The three-stage gearbox of a motor-driven transfer switch needs its main housing, which also carries the motor. Places are (right, up) from the output axis, in mm.

- Output bush at (0, 0): 22 mm body, 25 mm flange.
- Fixed 4 mm axles at (43.28, 7.63) and (70.60, -12.27).
- Wheels on these three axes: 72, 57 and 44.8 mm over the teeth. The finest mesh has 0.12 mm of backlash.
- Motor behind, at (89, 7): 1.1 kg, 22 mm pilot, two M4 threads on 40 mm, at 135° and -45°.
- Gears need 20.5 mm of depth. A lid, located to the axles, closes the front; a plastic housing is screwed on behind.
- Two M4 screws at (30.5, ±41.5) hang everything on posts with 6.9 mm spigots, 1.3 high.
- Output torque: 15.8 N m at most.
- Room: 48 left, 121 right, 48 below, 51 above, but 37 above beyond 18 left.
- 12,000 a year.

With 0.12 mm of backlash in the finest mesh, the axes must sit where the gears want them, under load and with a motor hanging behind. A die casting in A380 gives a stiff tray with its lugs and bosses at this volume. Its back and rim are then faced, and all seats are bored in one set-up, so the centre distances don't depend on the casting.

- The floor is 3 mm thick. The wall follows the gears, 2.6 mm at the rim and about 3 mm at the floor.
- The axles are pressed into 3.97 mm bores. Bosses make these 6.1 mm long instead of 3.
- Recesses of 7 x 1.5 mm locate the posts' spigots. They share the output torque: 15.8 N m / 83 mm = 190 N each. The lower lug stands clear of the wall, so a 4 mm web joins it.
- Four M4 lugs and two dowel holes take the lid. Two of the lugs are also threaded from behind, for the plastic housing.

The model, in CadQuery:

```python
"""Gear case."""

from math import acos, atan2, cos, degrees, dist, radians, sin
import cadquery as cq

SIDES = (1, -1)


def polar(radius, angle, about=(0, 0)):
    return about[0] + radius * cos(radians(angle)), about[1] + radius * sin(radians(angle))


def heading(start, end):
    return degrees(atan2(end[1] - start[1], end[0] - start[0]))


CAST_DRAFT, CORE_DRAFT, SHALLOW_DRAFT = 1.5, 2.5, 5.5  # die casting: outside, inside, and half the taper of the axle bosses
WALL = 2.5
ROOT = 1
CLEAR = {2.2: 2.6, 2.9: 3.3, 3: 3.4, 3.5: 4, 4: 4.5, 4.2: 4.6, 6: 6.6}
BUSH_OUT = 22
PIN_PRESS = 0.03
DRIVE_BACK = 167
DRIVE_FLOOR = DRIVE_BACK + WALL
FIXINGS = [(30.5, s * 41.5) for s in SIDES]
STANDOFF_SEAT = (7, 1.5)
MOTOR = (89, 7)
MOTOR_PILOT = 22
MOTOR_SCREWS = [polar(20, a) for a in (135, -45)]
MOTOR_FIXINGS = [(MOTOR[0] + x, MOTOR[1] + y) for x, y in MOTOR_SCREWS]
STAGES = ((0.8, 12, 54), (1, 12, 55), (1.5, 12, 46))  # module, pinion, wheel
SHIFT = 0.3
CENTRES = [m * ((a + b) / 2 + SHIFT) for m, a, b in STAGES]
SECOND = polar(CENTRES[2], 10)
GEAR_SPAN = dist(SECOND, MOTOR)
FIRST = polar(CENTRES[1], heading(SECOND, MOTOR)
              - degrees(acos((CENTRES[1] ** 2 + GEAR_SPAN ** 2 - CENTRES[0] ** 2) / (2 * CENTRES[1] * GEAR_SPAN))), SECOND)
AXLE_D = 4
AXLE_BOSS = 12
GEAR_FLOOR = 172.5
GEAR_BOSS = 175.6
GEAR_RIM = 193
GEAR_ROOMS = [((0, 0), 74.8), (SECOND, 60.4), (FIRST, 48), (MOTOR, 52)]
GEAR_WALL = 2.6
LID_SCREWS = [polar(42.5, 146), polar(42.5, 214), polar(31, 112, MOTOR), polar(31, -55, MOTOR)]
GEARBOX_SCREWS, GEAR_LUG, GEAR_THREAD, GEAR_DRILL = LID_SCREWS[:2], 8.5, 9, 3.3
FIXING_LUG = 12
LID_DOWELS = [polar(42.5, 180), polar(31, 35, MOTOR)]


def circles(z, diameter, *centres):
    return cq.Workplane("XY", origin=(0, 0, z)).pushPoints(centres).circle(diameter / 2)


def eased(profile, r):
    """The face of a sketch with its sharp corners rounded."""
    face = list(profile.clean())[0]
    edges = face.Edges()

    def sharp(vertex):
        ways = [edge.tangentAt(end) for edge in edges for end in (0, 1)
                if (edge.positionAt(end) - vertex.Center()).Length < 0.001]
        return ways[0].cross(ways[1]).Length > 0.05

    return face.fillet2D(r, [vertex for vertex in face.Vertices() if sharp(vertex)])


def drafted(face, z, amount, angle):
    """Extrudes a face from level z up or down, with walls that lean in by the draft angle."""
    level = face.moved(cq.Location(cq.Vector(0, 0, z)))
    return cq.Workplane(obj=cq.Solid.extrudeLinear(level, cq.Vector(0, 0, amount), angle))


def gear_rooms(wall=0):
    sketch = cq.Sketch()
    for centre, room in GEAR_ROOMS:
        sketch = sketch.push([centre]).circle(room / 2 + wall)
    return sketch


def gear_case_casting():
    """The tray before its seats are machined; its back, where the motor seats, is z = 0."""
    rim, floor = GEAR_RIM - DRIVE_FLOOR, GEAR_FLOOR - DRIVE_FLOOR
    end = FIXINGS[1]
    plan = (
        gear_rooms(GEAR_WALL)
        .push(LID_SCREWS + LID_DOWELS).circle(GEAR_LUG / 2)
        .push(FIXINGS).circle(FIXING_LUG / 2)
        .push([(end[0] / 2, end[1] / 2)]).rect(dist((0, 0), end), 4, heading((0, 0), end))
    )
    core = drafted(eased(gear_rooms(), 5), rim, floor - rim, CORE_DRAFT).faces("<Z").edges().fillet(ROOT)
    bosses = circles(1, AXLE_BOSS, FIRST, SECOND).extrude(GEAR_BOSS - DRIVE_FLOOR - 1, taper=2 * SHALLOW_DRAFT)
    return (
        drafted(eased(plan, 2.5), rim, -rim, CAST_DRAFT)
        .cut(core)
        .union(bosses)
        # where the bosses meet the floor
        .edges().filter(lambda e: e.IsClosed() and abs(e.Center().z - floor) < 0.01)
        .fillet(ROOT)
    )


rim = GEAR_RIM - DRIVE_FLOOR
case = gear_case_casting()
for diameter, centres in ((BUSH_OUT, [(0, 0)]), (MOTOR_PILOT, [MOTOR]), (AXLE_D - PIN_PRESS, [FIRST, SECOND, *LID_DOWELS]),
                          (CLEAR[4], FIXINGS + MOTOR_FIXINGS), (GEAR_DRILL, LID_SCREWS)):
    case = case.cut(circles(0, diameter, *centres).extrude(rim))
case = case.cut(circles(0, STANDOFF_SEAT[0], *FIXINGS).extrude(STANDOFF_SEAT[1]))
# M4
case = case.cut(circles(rim, 4, *LID_SCREWS).extrude(-GEAR_THREAD))
case = case.cut(circles(0, 4, *GEARBOX_SCREWS).extrude(GEAR_THREAD))

result = case
```
